Damp fertiliser bridges over the outlet of a drone's hopper. This part turns slowly above the gate and breaks the bridge. Heights are from the gate's top.

- Drive: a vertical 8 mm shaft. The part is squeezed between two friction rings, 8.2 mm bore and 16 mm outside, with the lower one's top at 50.5 mm. It must be free to slip on the shaft.
- The clutch slips at 2.1 N m at most; speed is up to 81 rpm.
- Two outlet ports lie on opposite sides, from 36 to 62 mm radius.
- Keep clear of the 36 mm housing round the shaft, which reaches up to 29 mm, of the 32 mm gearbox above it, up to 47 mm, and of the outlet's wall at 62 mm radius.
- Granules up to 10 mm must pass underneath.
- Always in fertiliser. 400 a year.

Two fingers that reach down over the ports are enough, and a bent strip makes both at once. I use 2 mm stainless 304, 16 mm wide, laser-cut and bent twice; no mould or weld is needed, and fertiliser attacks it only slowly.

The middle stays flat for 38 mm, so both friction rings bear fully. Its 8.2 mm hole turns freely on the shaft. Each finger slopes 55° down and outward, to a radius of 47 mm, well inside the ports' span and 14 mm clear of the outlet's wall. The tips end 15 mm above the gate, so a 10 mm granule passes under.

The strip's width lies along the direction of travel, which is its stiff way. If one finger takes the whole 2.1 N m, it sees 44 N at the tip and about 1.8 N m at the bend: 21 MPa over 85 mm³. The flat middle has it harder: the same 44 N, 36 mm below it, twists it with 1.6 N m. That is 80 MPa of shear over 20 mm³, as severe as about 140 MPa of tension. 304 yields at about 210 MPa, so the strip holds.

CAD program (build123d, mm):

```python
"""Stirrer, drawn upside down: z = 0 is the top of its flat middle, 52.5 mm above the gate, and z points down to the gate. The shaft's axis is at x = 0, y = 22."""

import math
from build123d import *

def sin(a): return math.sin(math.radians(a))


def cos(a): return math.cos(math.radians(a))


def tan(a): return math.tan(math.radians(a))


SIDES = (1, -1)
GEARBOX_OUT = (8, 6)
STIRRER_T, STIRRER_W, STIRRER_BACK, STIRRER_LEG, STIRRER_BEND = 2, 16, 44, 44, 55  # its two fingers reach down over the ports
CLUTCH_RING = (GEARBOX_OUT[0] + 0.2, 16)
BEND_R = 4


def outline(points, radius=0):
    """A polygon, its corners rounded."""
    if sum(a[0] * b[1] - a[1] * b[0] for a, b in zip(points, [*points[1:], points[0]])) < 0:
        points = points[::-1]
    with BuildSketch() as sketch:
        Polygon(*points, align=None)
        if radius:
            fillet(sketch.vertices(), radius)
    return sketch.sketch


def bent_sheet(t, length, width, legs):
    """A sheet that lies on z = 0 from y = 0 to length. Each leg, (length, angle), is bent up about an outer corner: the first at y = 0, a second at the far end."""
    sides, bends = [], []
    for (leg, angle), y, s in zip(legs, (0, length), SIDES):
        tip, inner = (y - s * leg * cos(angle), leg * sin(angle)), (y + s * t * tan(angle / 2), t)
        sides.append([(y, 0), tip, (tip[0] + s * t * sin(angle), tip[1] + t * cos(angle)), inner])
        bends += [(inner, BEND_R), ((y, 0), BEND_R + t)]
    with BuildPart() as sheet:
        with BuildSketch(Plane.YZ) as section:
            add(outline(sides[0] + (sides[1][::-1] if legs[1:] else [(length, t), (length, 0)])))
            for (y, z), radius in bends:
                fillet(section.vertices().sort_by_distance((y, z, 0))[0], radius)
        extrude(amount=width / 2, both=True)
    return sheet.part


STIRRER_SHEET = STIRRER_T, STIRRER_BACK, STIRRER_W, [(STIRRER_LEG, STIRRER_BEND)] * 2


def stirrer_eye():
    with BuildSketch() as eye:
        with Locations((0, STIRRER_BACK / 2)):
            Circle(CLUTCH_RING[0] / 2)
    return eye.sketch


with BuildPart() as strip:
    add(bent_sheet(*STIRRER_SHEET))
    extrude(stirrer_eye(), STIRRER_T, mode=Mode.SUBTRACT)

result = strip.part
```
